The left wall of a camera tilt unit carries the cradle's free end, limits its travel and closes the unit; 10,000 a year go into robot heads, in air at about 55 °C. Taking the tilt axis at mid-width as origin, x right, y back and z up, the cradle has a Ø3 pin on the axis that ends at x −9.5, a shoulder at x −6.5 that needs 0.5 mm of end play, and a Ø2 peg 5.5 mm ahead of the axis, which must pass 10° down and 25° up and then stop against about 2 N. Two Ø4.5 posts from the opposite wall end at x −7.8, at (y 13.5, z −11) and (3.4, 9.2), and take 2 mm screws; the board below has its top at z −15.2, with screws at (x −12.5, y −1) and (−12.5, 19) and a Ø2 dowel at (−12.5, 5); the eye board's back is at y −8.5, with a screw at (x −12.5, z −6) and a Ø1.6 peg at (−12.5, −9.7).

With only about 2 N on the peg, a plain hole in ABS is bearing enough. The pin turns in 3.4 mm, loose enough not to bind if the two walls are slightly out of line.

The inner face lies at x −7, which leaves the shoulder its 0.5 mm. A curved slot 2.6 mm wide takes the peg, and its ends stop the cradle 3° beyond the wanted range on each side, so the controller can find its zero there.

The posts seat 0.8 mm deep in bores of 4.65 mm. That locates the wall before its screws go in and leaves 1.2 mm under their heads. The foot carries two screws, with an open slot for the dowel between them.

The piece is injection moulded and opens along the tilt axis. The slots run open to the outside, and one side pin forms the eye board's screw hole.

The part in build123d (millimetres):

```python
"""Pivot cheek, drawn where it sits in the robot: the tilt axis lies at y -8, z 94, and x counts from mid-width."""

import math
from build123d import *

WALL = 2
DRAFT, STRAIGHT_PIN = 0.6, 5.2  # degrees on bosses and ribs; the depth of hole that goes without
PILOT = 1.6
CLEAR = 2.3
BOSS = 4.5
PROCESSOR_Z = 77.6
PROCESSOR_T = 1.2
PROCESSOR_TOP = PROCESSOR_Z + PROCESSOR_T
CHEEK_SCREW_X = 12.5
CHEEK_SCREW_YS = (-9, 11)
DOWEL_D = 2
DOWEL_Y = -3
TILT_Y, TILT_Z, TILT_RANGE, TILT_OVERRUN = -8, 94, (-10, 25), 3
CHEEK_X, CHEEK_OUT, CHEEK_BACK, CHEEK_RIM = 7, 15.5, 9, 3.5
FOOT_FRONTS, FOOT_BACK = {-1: -11.8, 1: -6.2}, 14  # front ends by side: -1 is this wall, 1 the opposite one
CHEEK_FACE = CHEEK_X + WALL
SPACERS, SPACER_SINK = ((5.5, 83), (-4.6, 103.2)), 0.8  # (y, z) of two posts that set the cheeks apart
PIVOT_D = 3
PIVOT_PLAY = 0.4
PEG_D = 2
PEG_R = 5.5
PEG_PLAY = 0.3
EYE_BOARD_Y = -16.5
FACE_OUTLINE = ((17.9, 82), (17.9, 98.8), (14.6, 102.4), (5.8, 102.4), (5.8, 86.5))  # (x, z) of one half, round the notch for the lens
EYE_SCREW_X = 12.5
EYE_SCREW_Z = 88
EYE_BLOCK = 4
EYE_PEG_D, EYE_PEG_Z, FLANGE_T = 1.6, 84.3, 1.5
CHEEK_SCREWS = [(side * CHEEK_SCREW_X, y) for side in (-1, 1) for y in CHEEK_SCREW_YS if y > FOOT_FRONTS[side]]


def turned(*corners):
    """A solid of revolution about z through (radius, height) corners; a third figure rounds its corner."""
    with BuildPart() as ring:
        with BuildSketch(Plane.XZ) as section:
            with BuildLine():
                Polyline(*[corner[:2] for corner in corners], close=True)
            make_face()
            for r, z, radius in (corner for corner in corners if len(corner) == 3):
                fillet(section.vertices().sort_by_distance((r, z))[0], radius)
        revolve(axis=Axis.Z)
    return ring.part


def taper(length):
    return abs(length) * math.tan(math.radians(DRAFT))


def pilot(d, mouth, floor, at=(0, 0)):
    """A cored hole with a lead-in at its mouth. A deep one has draft, and is d across a third of the way in."""
    lead, depth = math.copysign(0.3, floor - mouth), abs(floor - mouth)
    draw = taper(depth) if depth > STRAIGHT_PIN else 0
    return Pos(*at) * turned((0, mouth), (d / 2 + draw / 3 + 0.3, mouth), (d / 2 + draw / 3, mouth + lead), (d / 2 - 2 * draw / 3, floor), (0, floor))


def rib(length, width, root, tip, at=(0, 0), turn=0):
    """An upright rib with draft, length by width at its tip."""
    grow = 2 * taper(tip - root)
    with BuildPart() as web:
        with BuildSketch(Plane.XY.offset(root)):
            Rectangle(length + grow, width + grow)
        with BuildSketch(Plane.XY.offset(tip)):
            Rectangle(length, width)
        loft(ruled=True)
    return Pos(*at) * Rot(0, 0, turn) * web.part


def arc_slot(centre, radius, start, span, width):
    with BuildSketch() as slot:
        SlotArc(CenterArc(centre, radius, start, span, mode=Mode.PRIVATE), width)
    return slot.sketch


def open_slot(x, y, width):
    """A slot for a screw or a peg, that widens away from the middle."""
    out, half = math.copysign(CHEEK_OUT - CHEEK_FACE, x), width / 2
    with BuildSketch() as slot:
        with Locations((x, y)):
            Circle(half)
            Polygon((0, -half), (out, -half - 0.2), (out, half + 0.2), (0, half), align=None)
    return slot.sketch


def eye_pilot(side):
    return Plane.XZ * pilot(PILOT, -EYE_BOARD_Y, -EYE_BOARD_Y - EYE_BLOCK, (side * EYE_SCREW_X, EYE_SCREW_Z))


def cheek(side, outline):
    """A side wall of the tilt unit, with a foot, and a block and a flange for the eye board; their slots open outward."""
    root, tip, draw = side * CHEEK_FACE, side * CHEEK_OUT, taper(CHEEK_OUT - CHEEK_FACE)
    front, flange = FOOT_FRONTS[side], FACE_OUTLINE[0][1]
    with BuildPart() as wall:
        with BuildSketch(Plane.YZ.offset(side * CHEEK_X)) as plate:
            Polygon((EYE_BOARD_Y, PROCESSOR_TOP), (CHEEK_BACK, PROCESSOR_TOP), *outline, (EYE_BOARD_Y, TILT_Z + 5), align=None)
            fillet(plate.vertices().filter_by(lambda v: v.Y > PROCESSOR_TOP + 1), 2)
        extrude(amount=side * WALL)
        for y, z, long, high in (((front + FOOT_BACK) / 2, PROCESSOR_TOP + WALL / 2, FOOT_BACK - front, WALL), (EYE_BOARD_Y + EYE_BLOCK / 2, EYE_SCREW_Z, EYE_BLOCK, BOSS),
                                 (EYE_BOARD_Y + FLANGE_T / 2, (flange + EYE_SCREW_Z) / 2, FLANGE_T, EYE_SCREW_Z - flange)):
            add(Plane.YZ * rib(long - 2 * draw, high - 2 * draw, root, tip, (y, z)))
        with BuildSketch(Plane.XY.offset(PROCESSOR_TOP)):
            add([open_slot(x, y, CLEAR) for x, y in CHEEK_SCREWS if x * side > 0])
            add(open_slot(side * CHEEK_SCREW_X, DOWEL_Y, DOWEL_D + 0.2))
        extrude(amount=WALL, mode=Mode.SUBTRACT)
        with BuildSketch(Plane.XZ.offset(-EYE_BOARD_Y)):
            add(open_slot(side * EYE_SCREW_X, EYE_PEG_Z, EYE_PEG_D + 0.2))
        extrude(amount=-FLANGE_T, mode=Mode.SUBTRACT)
        add(eye_pilot(side), mode=Mode.SUBTRACT)
    return wall.part


beyond = TILT_OVERRUN - math.degrees(PEG_PLAY / PEG_R)
low, high = TILT_RANGE[0] - beyond, TILT_RANGE[1] + beyond
(_, low_post), (post_y, post_z) = SPACERS
with BuildPart() as left:
    add(cheek(-1, [(CHEEK_BACK, low_post + CHEEK_RIM), (post_y + CHEEK_RIM, low_post + 2 * CHEEK_RIM), (post_y + CHEEK_RIM, post_z + CHEEK_RIM), (post_y - CHEEK_RIM, post_z + CHEEK_RIM)]))
    add(Plane.YZ * pilot(PIVOT_D + PIVOT_PLAY, -CHEEK_X, -CHEEK_FACE, (TILT_Y, TILT_Z)), mode=Mode.SUBTRACT)
    for d, floor in ((BOSS + 0.15, -CHEEK_X - SPACER_SINK), (CLEAR, -CHEEK_FACE)):  # seats for the spacers' ends
        add([Plane.YZ * pilot(d, -CHEEK_X, floor, at) for at in SPACERS], mode=Mode.SUBTRACT)
    with BuildSketch(Plane.YZ):  # the ends of this slot stop the cradle's peg
        add(arc_slot((TILT_Y, TILT_Z), PEG_R, 180 - high, high - low, PEG_D + 2 * PEG_PLAY))
    extrude(amount=CHEEK_FACE, dir=(-1, 0, 0), mode=Mode.SUBTRACT)

result = left.part
```
